Each quadcopter has four arms and two legs, and one tube should serve for both: 6,000 a year. Cost matters more than the last gram.

- Inner end: sits 19 mm deep in a 16.1 mm bore whose floor is 8 mm from the hinge pivot. An M2.5 screw, 9.5 mm from that floor, enters the top wall to set the angle.
- Outer end on an arm: a clamp whose 3 mm peg enters the top wall 22 mm from the tube's end. The rotor axis is 194.5 mm from the pivot and 37.5 mm beyond the tube.
- Outer end on a leg: a 16.1 mm seat with a key 3 mm wide and 4.5 mm long, also at the top. The seat's floor is 157 mm from the pivot.
- The rotor lifts with up to 15 N, and the arm must bear twice that, 30 N; a leg sees less bending when both ends of its skid land together. In a hard landing on one end, the ground pushes up with 66 N, 124 mm from the socket's mouth, measured level.
- Three 3 mm motor leads run inside.

Both limbs leave 149 mm between the hinge socket's floor and the outer end, so one length fits. An arm's bending peaks at the socket's mouth, 167.5 mm from the rotor: 30 × 167.5 = 5,025 N mm.

A stock tube of 16 mm with a 1 mm wall has a section modulus of 166 mm³, so it sees 30 MPa on an arm. On a leg that lands on one end of its skid it sees more: at most 66 × 124 = 8,184 N mm, or 49 MPa. Phenolic laminate takes roughly 100 MPa and costs much less than carbon. It bends more, which I accept for the price. The 14 mm bore has ample room for the leads.

All cuts lie in the top wall and are made in one holding, so that they line up:
- a 2.6 mm hole for the screw's tip, 9.5 mm from the inner end;
- a 3.1 mm hole for the peg, 22 mm from the outer end;
- a notch 3.1 mm wide and 4.8 mm deep in the outer end, for the key.

An arm leaves the notch empty and a leg the peg hole, which costs less than keeping two parts.

The model, in OpenSCAD:

```openscad
// Limb tube: x runs outward from its inner end, 8 mm from the hinge pivot, and z points to the top wall.
// SOCKET_FLOOR, SOCKET_MOUTH and TUBE_SCREW_X are measured from the pivot.

$fn = 96;
eps = 0.01;

LEAD_IN = 0.3;
TUBE_D = 16;
TUBE_WALL = 1;
TUBE_L = 149;
SOCKET_FLOOR = 8;
SOCKET_MOUTH = 27;
TUBE_SCREW_X = (SOCKET_FLOOR + SOCKET_MOUTH) / 2;
TUBE_HOLE_D = 2.6;
// PEG_AT and KEY_L run from the tube's outer end; the peg is in an arm's clamp, the key in a leg's seat
PEG_D = 3;
PEG_PLAY = 0.1;
PEG_AT = 22;
KEY_L = 4.5;

module top_hole(x, d, depth = 3) {
    translate([x, 0, TUBE_D / 2 - depth])
        cylinder(d = d, h = depth + eps);
}

module slot(length, width) {
    hull()
        for (side = [-1, 1])
            translate([side * (length - width) / 2, 0])
                circle(d = width);
}

difference() {
    rotate([90, 0, 90])
        linear_extrude(TUBE_L)
            circle(d = TUBE_D);
    translate([-eps, 0, 0])
        rotate([90, 0, 90])
            linear_extrude(TUBE_L + 2 * eps)
                circle(r = TUBE_D / 2 - TUBE_WALL);

    top_hole(TUBE_SCREW_X - SOCKET_FLOOR, TUBE_HOLE_D);
    top_hole(TUBE_L - PEG_AT, PEG_D + PEG_PLAY);

    translate([TUBE_L, 0, 0])
        linear_extrude(TUBE_D)
            slot(2 * (KEY_L + LEAD_IN), PEG_D + PEG_PLAY);
}
```
